A torch hose has to hang clear of a moving welding carriage. This part holds it at the end of a support arm.
- Hose: about 18 mm diameter. It must drop in from above by hand, without tools, and not jump out when the carriage jerks.
- It must slide through lengthwise without being cut.
- Load: 50 N, from the hose's weight and drag.
- It is fixed for good to a steel stud, whose round head is 10 mm across, with a 4 mm slot straight through. The slot's floor is 3 mm above the head's base.
- Gloved hands, spatter, outdoor storage.
- 400 a year.

Round wire has no edge along its length to cut a hose, so the hook is bent from 4 mm mild steel rod, which also fills the stud's slot. It is welded there and then plated with the stud against rust.

The middle is a straight 24 mm long, which gives the weld a flat seat across the head. Each end then turns up and back over in a half circle of 13 mm radius. Inside, there are 22 mm of height for the 18 mm hose. The tips face each other 24 mm apart, so the hose drops in between them, and if it slides to either side it lies under a curl. Tips cut off square have sharp rims, which can cut the hose or a glove on the way in. So both rims are rounded to a radius of 1.5 mm before the hook is welded and plated.

The worst load is 50 N at the outside of one curl, 20 mm from the stud's head. That is 1 N m on a 4 mm rod, about 160 MPa, and S235 stays straight. Both bends are alike, so one former makes them.

The model, in CadQuery:

```python
"""Hose hook. Origin on the rod's axis in the middle of the straight, 5 mm above the base of the stud's head; x along the slot, z up."""

import cadquery as cq

HOOK_WIRE = 4
HOOK_R = 13
HOOK_FLAT = 12
TIP_R = 1.5

path = (
    cq.Workplane("XZ")
    .moveTo(HOOK_FLAT, 2 * HOOK_R)
    .threePointArc((HOOK_FLAT + HOOK_R, HOOK_R), (HOOK_FLAT, 0))
    .lineTo(-HOOK_FLAT, 0)
    .threePointArc((-HOOK_FLAT - HOOK_R, HOOK_R), (-HOOK_FLAT, 2 * HOOK_R))
)
hook = (
    cq.Workplane("YZ", origin=(HOOK_FLAT, 0, 2 * HOOK_R))
    .circle(HOOK_WIRE / 2)
    .sweep(path)
    # The tips' rims, which the hose and the glove pass
    .faces("%PLANE")
    .edges()
    .fillet(TIP_R)
)

result = hook
```
